A hobby servo drives a forked robot joint from one side. On its back it needs a pivot pin in line with its shaft, and this plate carries that pin. Datum: the shaft's line and the servo's underside.

- Servo case: 40 × 20 mm, corners 1.2 mm, its middle 9 mm from the shaft's line.
- The case is closed by four screws from below, on 34 × 14 mm about the case's middle. Longer ones may be used: 2 mm thick, with 4 mm flat heads.
- The pin has a 7.5 mm foot, 1 mm high, and an M2 thread in its end.
- The fork's face is 4 mm from the servo's underside.
- With plate and pin on, the servo must pass an opening of 40.5 × 20.5 mm.
- In normal work the joint loads the pin with up to 3 N, 5.5 mm from the plate.
- Two plates a year; dry room.

The case has no fixing on its back except its own screws, so the plate lies under those four heads and nothing has to be drilled in the servo.

It is milled from 2 mm acetal sheet, to the case's own outline with 1.2 mm corners, so it passes any opening that the servo passes. With the pin's foot it takes 3 of the 4 mm up to the fork.

The case screws are countersunk from outside. The pin's hole, on the shaft's line, is countersunk from the inner face, since that face must lie flat on the case. Here the head is 4.5 mm wide and leaves 0.85 mm of straight hole. All five holes are 2.2 mm.

The load is small: 3 N × 5.5 mm = 17 N mm, spread by the pin's foot.

The part in FreeCAD (millimetres):

```python
"""Idler plate. Lies under the servo's case screws; drawn with its outer face up."""

import FreeCAD as App
import Part
from FreeCAD import Vector

CLEAR_M2 = 2.2
SINK_M2 = 4.5
SERVO_L = 40
SERVO_W = 20
SERVO_R = 1.2
SERVO_MID = 9  # from the shaft to the middle of the body
CASE_SCREWS = (34, 14)
CASE_SCREW_HEAD = 4
IDLER_T = 2


def grid(pitch, middle=(0, 0)):
    return [(middle[0] + i * pitch[0] / 2, middle[1] + k * pitch[1] / 2) for i in (-1, 1) for k in (-1, 1)]


def countersunk(head, point, direction):
    """A through hole with a 90 degree countersink, from its head at point into the plate."""
    hole = Part.makeCylinder(CLEAR_M2 / 2, IDLER_T, point, direction)
    sink = Part.makeCone(head / 2, CLEAR_M2 / 2, (head - CLEAR_M2) / 2, point, direction)
    return hole.fuse(sink)


CASE_HOLES = grid(CASE_SCREWS, (SERVO_MID, 0))

plate = Part.makeBox(SERVO_L, SERVO_W, IDLER_T, Vector(SERVO_MID - SERVO_L / 2, -SERVO_W / 2, 0))
plate = plate.makeFillet(SERVO_R, [e for e in plate.Edges if e.BoundBox.ZLength > IDLER_T / 2])
for x, y in CASE_HOLES:
    plate = plate.cut(countersunk(CASE_SCREW_HEAD, Vector(x, y, IDLER_T), Vector(0, 0, -1)))
plate = plate.cut(countersunk(SINK_M2, Vector(0, 0, 0), Vector(0, 0, 1)))

result = plate.removeSplitter()
Part.show(result)
```
